A stacker's drive wheel, loaded with up to 14 kN, and 4 kN sideways at the floor 115 mm below, turns at 122 rpm and needs a shaft that carries it on one side of an oil-filled gearbox and passes on up to 395 N·m. Along the axis from the tyre's mid-plane towards the gears: the wheel's web bears at −23 mm, with a 45 mm bore and five 11 mm holes on an 80 mm circle; the gearbox face and a seal for 50 mm lie from −8 to 0 mm; two taper bearings of 40 mm bore sit from 1 to 20 and from 43 to 62 mm, with a spacer between their inner rings; and a bevel gear of 35 mm bore, with two opposite 10 mm keyways, from 62 to 98 mm, must be clamped against the bearings. The wheel's hollow allows 150 mm diameter outside the gearbox; 60 are made a year.

Every seat gets smaller towards the gears, so seal, bearings and bevel gear all slide on from that end. The shaft is turned from heat-treated 42CrMo4, and the seats for the seal and bearings are ground.

A flange of 104 mm diameter and 13 mm thickness is part of the shaft. A 44.9 mm pilot centres the wheel and five M10 threads hold it, so a worn wheel comes off without opening the gearbox.

The first bearing's middle is only 10.5 mm from the tyre's mid-plane, so 14 kN bends the 40 mm seat with just 23 MPa. The side force adds 4 kN × 115 mm, or 73 MPa. Where this seat meets its 49 mm shoulder, a sharp corner couldn't be ground, and bending that reverses at every turn could start a crack in it. So that corner has a 0.8 mm radius, which clears the bearing's own 1 mm corner. The flange's root and the step down to the gear's seat have the same radius, which at the step ends 0.2 mm short of the gear. Torque governs the gear end: 395 N·m at 17.5 mm radius is 22.6 kN. Two keys share it at about 170 MPa each; a single key would see twice that. The shaft ends 1 mm inside the gear, so an M12 screw in its end clamps gear and bearings together.

CAD program (OpenSCAD, mm):

```openscad
// Wheel shaft.

$fn = 192;
eps = 0.01;

SIDES = [-1, 1];
PITCH = 1.75;      // M12
TAP_DRILL = 10.3;  // M12
LEAD = 0.5;        // lead-in chamfer
PRESS = 0.02;      // interference of a bearing ring in or on its seat

WHEEL_W = 70;
TAPER_W = 19;
TAPER_X = [1, 43];
WHEEL_PCD = 80;
WHEEL_SCREWS = 5;
WHEEL_WEB = 12;

HUB_X = -WHEEL_W / 2 + WHEEL_WEB;  // the wheel's web bears here
CROWN_X = TAPER_X[1] + TAPER_W;
CROWN_HUB = 36;
CROWN_BORE = 35;
CROWN_KEY = [10, 8, 32];           // two keys, opposite each other
CROWN_KEY_X = CROWN_X + 17;
SHAFT_FILLET = 0.8;  // in the corners that bend; clears the bearing's own 1 mm corner

end = CROWN_X + CROWN_HUB - 1;
seat = (CROWN_BORE - 0.02) / 2;
cone = (40 + PRESS) / 2;

// Arc in the corner between a shoulder at height z and a seat of radius x.
function corner(x, z, r = SHAFT_FILLET) =
    [for (a = [270:-7.5:180]) [x + r + r * cos(a), z + r + r * sin(a)]];

// Hole down from z = 0.
module drill(d, depth, over = eps) {
    translate([0, 0, -depth])
        cylinder(d = d, h = depth + over);
}

// Blind tapped hole: the thread at its major diameter, and the tap drill's run-on.
module tap(d, depth) {
    drill(d, depth);
    drill(TAP_DRILL, depth + 3 * PITCH);
}

module keyseat(w, length, floor, z, side = 1) {
    translate([side * floor, 0, z])
        rotate([0, side * 90, 0])
            hull()
                for (s = SIDES)
                    translate([s * (length - w) / 2, 0, 0])
                        cylinder(d = w, h = 2 * w);
}

module blank() {
    rotate_extrude()
        polygon(concat(
            [
                [0, HUB_X - 10],
                [21.95, HUB_X - 10],
                [22.45, HUB_X - 9.5],
                [22.45, HUB_X],
                [52, HUB_X],
                [52, HUB_X + 13]
            ],
            corner(25, HUB_X + 13),
            [
                [25, TAPER_X[0] - 1],
                [24.5, TAPER_X[0]]
            ],
            corner(cone, TAPER_X[0]),
            [
                [cone, CROWN_X - 2],
                [cone - LEAD, CROWN_X - 1]
            ],
            corner(seat, CROWN_X - 1),
            [
                [seat, end - LEAD],
                [seat - LEAD, end],
                [0, end]
            ]
        ));
}

difference() {
    blank();

    for (k = [0:WHEEL_SCREWS - 1])
        rotate([0, 0, k * 360 / WHEEL_SCREWS])
            translate([WHEEL_PCD / 2, 0, HUB_X + 13 + eps])
                drill(10, 13 + 2 * eps);

    translate([0, 0, end])
        tap(12, 24);

    for (s = SIDES)
        keyseat(CROWN_KEY[0], CROWN_KEY[2], CROWN_BORE / 2 - 5, CROWN_KEY_X, s);
}
```
